Motors vary in height by a few tenths, yet heat must pass from their flat underside into a fixed shoe below. This part closes the gap and keeps it pressed.

From the motor's flange, going rearward, the shoe runs from 0 to 90 mm. It is 70 mm wide, and its upper face drops away from the motor at 8°: about 3.4 mm below it at 10 mm and 14.6 mm at 90 mm. Foil 0.2 mm thick lies on each of your two faces; friction there is about 0.1. The stator sits between 32 and 96 mm.

An M6 screw runs lengthwise, 22 mm below the motor, into a fixed foot at 0. A 10 mm spring under its head gives 150 N toward the foot. The pod's floor lies 30 mm below the motor at the middle. Temperature up to 85 °C; 105 W; 600 pieces a year.

The spring's 150 N has to become a firm press on both faces. At 8° and a friction of 0.1 it gives 150 / (0.1 + tan 13.7°) = 440 N, nearly three times the pull.

The body is milled from 6061 plate, 70 mm wide, from 10 to 106 mm behind the flange. It is 3 mm thick at the tip and 16.5 mm at the rear, so it covers the whole stator. The ramp is cut on an angle plate.

The screw passes below the ramp, where the shoe lies, so the spring needs something to push on behind the shoe. A lug, 20 mm wide, stands down from the ramp's rear end to 28 mm below the motor, with a 7 mm hole for the screw. That stays clear of the floor at 30 mm.

More than 3 mm remains between lug and shoe. Drawn in that far, the wedge takes up 3 × tan 8° = 0.4 mm of height.

The part in FreeCAD (millimetres):

```python
"""Heat wedge. x runs rearward from the motor's flange, and z down from the motor's underside.

The spring bears on its lug, and drives it up the shoe against the motor.
"""

import FreeCAD as App
import Part
from FreeCAD import Vector

MOTOR_W = 100
BRIDGE_W = 70
BRIDGE_ANGLE = 8
WEDGE_TIP, WEDGE_TIP_T, WEDGE_END, WEDGE_LUG_AT, WEDGE_LUG_W, WEDGE_LUG_H = 10, 3, 106, 96, 20, 28
FOIL_T = 0.2
BRIDGE_SCREW_R = 72
BRIDGE_HOLE_D = 7
RAMP = App.Placement(Vector(WEDGE_TIP, 0, FOIL_T + WEDGE_TIP_T), App.Rotation(Vector(0, 1, 0), -BRIDGE_ANGLE))  # the wedge's sloping face, from its tip
BRIDGE_SCREW = App.Placement(Vector(0, 0, BRIDGE_SCREW_R - MOTOR_W / 2), App.Rotation(Vector(0, 1, 0), 90))


def wedge_lug():
    """The lug's outline on the ramp; it runs on past the wedge's end."""
    outline = Part.makePlane(WEDGE_LUG_W, WEDGE_LUG_W, Vector(WEDGE_LUG_AT - WEDGE_TIP, -WEDGE_LUG_W / 2, 0))
    return outline.transformed(RAMP.toMatrix())


wedge = Part.makeBox(WEDGE_END - WEDGE_TIP, BRIDGE_W, WEDGE_LUG_H - FOIL_T, Vector(WEDGE_TIP, -BRIDGE_W / 2, FOIL_T))

above_ramp = Part.makeBox(2 * WEDGE_END, 2 * BRIDGE_W, WEDGE_LUG_H, Vector(-WEDGE_END, -BRIDGE_W, 0))
above_ramp = above_ramp.transformed(RAMP.toMatrix())
lug = wedge_lug().extrude(RAMP.Rotation.multVec(Vector(0, 0, WEDGE_LUG_H)))
wedge = wedge.cut(above_ramp.cut(lug))

hole = Part.makeCylinder(BRIDGE_HOLE_D / 2, 2 * WEDGE_END)
wedge = wedge.cut(hole.transformed(BRIDGE_SCREW.toMatrix()))

result = wedge
Part.show(result)
```
